Please design the middle frame of a closed servo motor. It holds the wound stator, joins the two end shields and sheds about 100 W to still air.

Measure from the front face, on the axis:
- Shields seat at 0 and 163 mm. Their outline is 115 mm square, corners cut at 146 mm diameter. Registers, 7 mm long with O-rings: 103.96 mm front, 104.96 mm rear.
- Stator: steel, 105.1 mm outside, from 43 to 123 mm, fitted from the rear. It must stay put at 13.5 N m, from 20 to 120 °C. Its bottom notch, 5.4 wide and 3.7 deep, needs a guide at 118 mm.
- Four M5 tie rods run through on a 130 mm circle, on the diagonals.
- Rating plate on one side: two M2.5 screws 65 mm apart, middle at 40.5 mm, 23.5 mm above the axis.

Coolant spray outside. 6,000 a year.

The section is the same from end to end, so I extrude it in 6063-T6, saw it to 164 mm, bore it and face both ends to 163 mm, as a sawn end is not square enough to seat a shield. That avoids the draft of a casting and gives the tie rods their channels for nothing: 6 mm, left as extruded, for 5 mm rods.

The section is a round tube inside a square one, both with 3 mm walls at the hollow corners. On the flats they merge into 5 mm, a short way out for the heat.

The bore is 105 mm from the rear and 104 mm in front of the stack. The 0.5 mm shoulder at 43 mm stops the stator. Both mouths have a 1.5 mm lead-in for the O-rings.

A 105.1 mm stack has 0.1 mm of interference. Aluminium outgrows steel by 11e-6 per kelvin, so that is gone 87 K above room temperature. At 120 °C the stack must therefore be bonded as well. The guide is a 5 mm dowel pressed through the bottom wall, which stands 3 mm into the bore.

The model, in FreeCAD:

```python
"""Housing. Its front face is at z = 0; z points to the rear, and y up.
Names that end in _X count from the motor's flange face, 45 mm in front of that face."""

import math
import FreeCAD as App
import Part
from FreeCAD import Vector

POINT_ANGLE = 140
PITCH = {2.5: 0.45, 3: 0.5, 4: 0.7, 5: 0.8, 6: 1, 8: 1.25, 10: 1, 16: 1.5, 20: 1.5, 25: 1.5}
BODY, CORNER_D, CORNER_R = 115, 146, 12
ROD_CIRCLE = 130
HOUSING_X, HOUSING_L = 45, 163
LEAD_IN = 1.5
HOUSING_WALL, FRONT_BORE, STATOR_D, ROD_TUBE_D = 3, 104, 105, 11
ROD_CHANNEL_D = 6  # left as extruded, and so wider than a drilled clearance hole
RATING_SCREWS = 65
RATING_X, RATING_UP, RATING_THREAD = 85.5, 23.5, 5
SHEET_T = 0.5
SHEETS = 160
STACK_X = 88
STACK_L = SHEETS * SHEET_T
NOTCH_DOWEL, NOTCH_DOWEL_X, DOWEL_FIT = (5, 8), STACK_X + STACK_L - 5, 0.03

ORIGIN, AXIS_Z = Vector(0, 0, 0), Vector(0, 0, 1)


def tan(degrees):
    return math.tan(math.radians(degrees))


def polar(r, degrees):
    return Vector(r * math.cos(math.radians(degrees)), r * math.sin(math.radians(degrees)), 0)


def corners(circle):
    """Four places on the diagonals, the upper two first."""
    return [polar(circle / 2, 45 + 90 * k) for k in range(4)]


def arc(centre, r, start, end):
    """Arc about centre, between two angles in degrees."""
    return Part.Arc(*[centre + polar(r, a) for a in (start, (start + end) / 2, end)]).toShape()


def section(*points):
    """Half section of (radius, z) points, to revolve about z."""
    vectors = [Vector(r, 0, z) for r, z in points]
    return Part.Face(Part.makePolygon(vectors + vectors[:1]))


def tap_hole(d, depth):
    """Cutter for a blind thread that enters at the origin and runs to -z, drilled three pitches deeper."""
    core, drilled = (d - PITCH[d]) / 2, depth + 3 * PITCH[d]
    half = section((0, 0), (d / 2, 0), (d / 2, -depth), (core, -depth), (core, -drilled), (0, -drilled - core / tan(POINT_ANGLE / 2)))
    return half.revolve(ORIGIN, AXIS_Z, 360)


# The fillets between the flat sides and the corner circle keep their centres at any inset
ROUND_AT = CORNER_D / 2 - CORNER_R
ROUND_ANGLE = math.degrees(math.acos((BODY / 2 - CORNER_R) / ROUND_AT))
SIDE_END = polar(ROUND_AT, ROUND_ANGLE).y


def corner_arcs(inset=0.0):
    """The corner between +x and +y, counterclockwise."""
    return [
        arc(polar(ROUND_AT, ROUND_ANGLE), CORNER_R - inset, 0, ROUND_ANGLE),
        arc(ORIGIN, CORNER_D / 2 - inset, ROUND_ANGLE, 90 - ROUND_ANGLE),
        arc(polar(ROUND_AT, 90 - ROUND_ANGLE), CORNER_R - inset, 90 - ROUND_ANGLE, 90),
    ]


def body_outline():
    side = Part.makeLine(Vector(BODY / 2, -SIDE_END, 0), Vector(BODY / 2, SIDE_END, 0))
    quarter = [side] + corner_arcs()
    return Part.Face(Part.Wire([e.rotated(ORIGIN, AXIS_Z, 90 * k) for k in range(4) for e in quarter]))


def corner_void():
    """The void between the round tube and the square one in one corner, less the tie rod's channel."""
    tube_r, fillet_r = STATOR_D / 2 + HOUSING_WALL, 1.5
    inner = BODY / 2 - HOUSING_WALL
    fillet_at = tube_r + fillet_r
    angle = math.degrees(math.acos((inner - fillet_r) / fillet_at))
    low, high = polar(fillet_at, angle), polar(fillet_at, 90 - angle)
    edges = [Part.makeLine(Vector(inner, low.y, 0), Vector(inner, SIDE_END, 0))]
    edges += corner_arcs(HOUSING_WALL)
    edges += [
        Part.makeLine(Vector(SIDE_END, inner, 0), Vector(high.x, inner, 0)),
        arc(high, fillet_r, 90, 270 - angle),
        arc(ORIGIN, tube_r, 90 - angle, angle),
        arc(low, fillet_r, angle - 180, 0),
    ]
    void = Part.Face(Part.Wire(edges)).extrude(Vector(0, 0, HOUSING_L))
    rod_tube = Part.makeCylinder(ROD_TUBE_D / 2, HOUSING_L, Vector(ROD_CIRCLE / 2, 0, 0))
    web = Part.makeBox(2 * ROD_TUBE_D, 2 * HOUSING_WALL, HOUSING_L, Vector(ROD_CIRCLE / 2 - ROD_TUBE_D, -HOUSING_WALL, 0))
    for shape in (rod_tube, web):
        void = void.cut(shape.rotated(ORIGIN, AXIS_Z, 45))
    return void


def housing_profile():
    """The extruded section: a round tube in a square one, with a channel for each tie rod."""
    profile = body_outline().extrude(Vector(0, 0, HOUSING_L))
    void = corner_void()
    for k in range(4):
        profile = profile.cut(void.rotated(ORIGIN, AXIS_Z, 90 * k))
    for place in corners(ROD_CIRCLE):
        profile = profile.cut(Part.makeCylinder(ROD_CHANNEL_D / 2, HOUSING_L, place))
    return profile


def housing_bore_steps():
    """(radius, z) from the rear: the stator's seat ends on a shoulder."""
    shoulder, flare = STACK_X - HOUSING_X, LEAD_IN * tan(20)
    return [(STATOR_D / 2 + flare, HOUSING_L), (STATOR_D / 2, HOUSING_L - LEAD_IN), (STATOR_D / 2, shoulder), (FRONT_BORE / 2, shoulder),
            (FRONT_BORE / 2, LEAD_IN), (FRONT_BORE / 2 + flare, 0)]


RATING_HOLES = [RATING_X + side * RATING_SCREWS / 2 for side in (-1, 1)]
NOTCH_DOWEL_SEAT = Vector(0, -BODY / 2, NOTCH_DOWEL_X - HOUSING_X)

housing = housing_profile()
housing = housing.cut(section((0, HOUSING_L), *housing_bore_steps(), (0, 0)).revolve(ORIGIN, AXIS_Z, 360))
for x in RATING_HOLES:
    hole = tap_hole(2.5, RATING_THREAD)
    hole.Placement = App.Placement(Vector(-BODY / 2, RATING_UP, x - HOUSING_X), App.Rotation(Vector(0, 1, 0), -90))
    housing = housing.cut(hole)
housing = housing.cut(Part.makeCylinder((NOTCH_DOWEL[0] - DOWEL_FIT) / 2, NOTCH_DOWEL[1], NOTCH_DOWEL_SEAT, Vector(0, 1, 0)))

result = housing.removeSplitter()
Part.show(result)
```
